This part joins two plastic air tubes end to end and houses the same seal and grip stack in each end. 200,000 are needed a year, for air at -18 to 93 °C.

Both ends, measured from the mid-plane:
- Tube of 6.25 to 6.45 mm, stopped 3 mm or more past the O-ring's centre; passage at least 4 mm.
- O-ring 6.07 × 1.78 mm, between 2.5 and 5.0 mm, squeezed 15 to 25%.
- Washer: 9.05 mm across from 5.0 to 6.0, then 10.4 mm to 8.0; it rests at 6.0.
- Spring ring, 10.4 mm across, free between 8.0 and 8.3.
- Sleeve from 8.3: 10.8 mm across, inner edge chamfered at 45° from 10.5 mm across at 8.45 to 10.8 mm at 8.6; from 11.5 it tapers at 25° a side to 9.6 mm at 12.8, then a 10.1 mm collar. Hold it for good against 135 N outward and 100 N inward, without loading the ring.
- 20.6 bar between the seals; outside diameter 15 mm at most.

Every neighbour is round and grows toward the mouth, so each socket is a stepped bore that one chucking can cut. I turn the body from CW617N, a brass that bears a light crimp, and nickel plate it.

The gland is 9.15 mm across: (1.78 − 1.40) / 1.78 = 21% squeeze on a 6.35 mm tube. A shoulder at 0.5 mm stops the tube and leaves a 4.8 mm passage. Lead-ins at 25° ease the O-ring and the tube into their bores.

A 45° step between the 10.5 and 10.9 mm bores meets the sleeve's chamfer. It fixes the sleeve's depth, so closing force never reaches the spring ring. A lip 0.35 mm thick is then crimped along the sleeve's 25° taper. At 135 N its mean axial stress is 135 / (π × 11.25 × 0.35) = 11 MPa. The barrel is 12.7 mm across, which leaves 0.9 mm of wall round the sleeve.

The model, in CadQuery:

```python
"""Body. The barrel, with a stepped socket at each end and a thin lip that is closed onto the sleeve."""

from math import radians, tan
import cadquery as cq

TUBE_BORE = 6.6
FLOW_D, STOP_AT = 4.8, 0.5  # passage and tube stop
GLAND_D, GLAND_AT, GLAND_W = 9.15, 2.5, 2.5
LEAD_IN, LEAD_ANGLE = 0.5, 25  # at the mouths of gland and tube socket
LEAD_FLARE = 2 * LEAD_IN * tan(radians(LEAD_ANGLE))
BARREL_D, BARREL_AT = 12.7, 11.0
LIP_D, LIP_AT, LIP_L, LIP_CROWN = 11.6, 11.4, 1.4, 5.0
OPEN_LIP_L = 1.45  # the lip as turned, before it is crimped
CRIMP_ANGLE = 25
SLEEVE_BORE, SLEEVE_D = 10.9, 10.8
RING_BORE = 10.5
CORNER_R = 0.2
CHAMFER = 0.3
WASHER_AT, WASHER_L = GLAND_AT + GLAND_W, 3.0
SPIGOT_L = 1.0
SEAT_AT = WASHER_AT + SPIGOT_L
RING_AT, RING_T = WASHER_AT + WASHER_L, 0.15
RING_PLAY = 0.15  # end play between washer and sleeve
SLEEVE_AT = RING_AT + RING_T + RING_PLAY
STEP_AT, STEP_L = SLEEVE_AT + CHAMFER + (SLEEVE_BORE - SLEEVE_D) / 2, (SLEEVE_BORE - RING_BORE) / 2


def corners(body, *points):
    """The round edges of a turned body at the given (radius, height) points."""
    return body.edges("%CIRCLE").filter(
        lambda e: any(abs(e.radius() - r) < 1e-3 and abs(e.Center().z - h) < 1e-3 for r, h in points)
    )


crimped = True

wall = (LIP_D - SLEEVE_BORE) / 2
half = (
    cq.Workplane("XZ")
    .polyline([
        (FLOW_D / 2, 0), (BARREL_D / 2, 0), (BARREL_D / 2, BARREL_AT), (LIP_D / 2, LIP_AT),
        (SLEEVE_BORE / 2, LIP_AT), (SLEEVE_BORE / 2, STEP_AT), (RING_BORE / 2, STEP_AT - STEP_L),
        (RING_BORE / 2, SEAT_AT), ((GLAND_D + LEAD_FLARE) / 2, SEAT_AT), (GLAND_D / 2, SEAT_AT - LEAD_IN),
        (GLAND_D / 2, GLAND_AT), ((TUBE_BORE + LEAD_FLARE) / 2, GLAND_AT), (TUBE_BORE / 2, GLAND_AT - LEAD_IN),
        (TUBE_BORE / 2, STOP_AT), (FLOW_D / 2, STOP_AT),
    ])
    .close()
    .revolve(360, (0, 0, 0), (0, 1, 0))
)
half = corners(
    half, (SLEEVE_BORE / 2, STEP_AT), (RING_BORE / 2, SEAT_AT), (GLAND_D / 2, GLAND_AT)
).fillet(CORNER_R)

lip = cq.Workplane("XZ").moveTo(SLEEVE_BORE / 2, LIP_AT)
if crimped:
    lip = (
        lip.polarLine(LIP_L, 90 + CRIMP_ANGLE)
        .polarLine(wall, CRIMP_ANGLE)
        .radiusArc((LIP_D / 2, LIP_AT), LIP_CROWN)
        .close()
    )
else:
    lip = lip.rect(wall, OPEN_LIP_L, centered=False)
lip = lip.revolve(360, (0, 0, 0), (0, 1, 0))

result = half.union(lip).mirror("XY", union=True)
```
